Two balance springs in a robot's waist pull on 1 mm wire ropes, and each rope ends in a swaged loop that needs something to hang on. The piece stands out from the flat end face of an aluminium anchor block, and the rope's line lies 19 mm from that face. As the trunk leans, the rope swings about 90° to either side of upright under up to 60 N, and the loop must follow without kinking or walking off. The mouth of the rope's guide bush passes 8.6 mm from the piece's axis. Indoor use; two a year.

The loop has to turn freely at a fixed distance from the block, so the piece is a plain sleeve with a groove. It is turned from 6061-T6 bar, 10 mm in diameter and 22 mm long, which leaves 3.6 mm to the passing bush.

The groove is centred 19 mm from the block, 1.6 mm wide for the 1 mm rope and 1 mm deep. Its 8 mm root gives the loop a bend of eight rope diameters, and a rim 2.2 mm wide beyond it keeps the loop on.

A 5.5 mm bore takes an M5 x 30 screw, which clamps the sleeve and reaches 8 mm into the block. At the block, 60 N x 19 mm bends the sleeve to about 13 MPa, and the screw's clamping keeps the joint shut.

The model, in CadQuery:

```python
"""Rope thimble. The swaged loop of a balance rope swivels in its groove, straight under the bush; origin on the anchor's end."""

import cadquery as cq

ANCHOR_HALF = 32
THIMBLE_D = 10
SPRING_X = 51
CLEARANCE = {1.6: 1.8, 2: 2.4, 2.2: 2.6, 2.5: 2.9, 2.9: 3.3, 3: 3.4, 4: 4.5, 5: 5.5, 6: 6.6, 8: 9}

r, hole, groove, end = THIMBLE_D / 2, CLEARANCE[5] / 2, SPRING_X - ANCHOR_HALF, SPRING_X + 3 - ANCHOR_HALF

rope_groove = cq.Workplane("XY", origin=(0, 0, groove - 0.8)).circle(r + 1).circle(r - 1).extrude(1.6)

thimble = (
    cq.Workplane("XY")
    .circle(r)
    .extrude(end)
    .faces("<Z or >Z")
    .edges()
    .chamfer(0.3)
    .faces(">Z")
    .workplane()
    .hole(2 * hole)
    .cut(rope_groove)
)

result = thimble
```
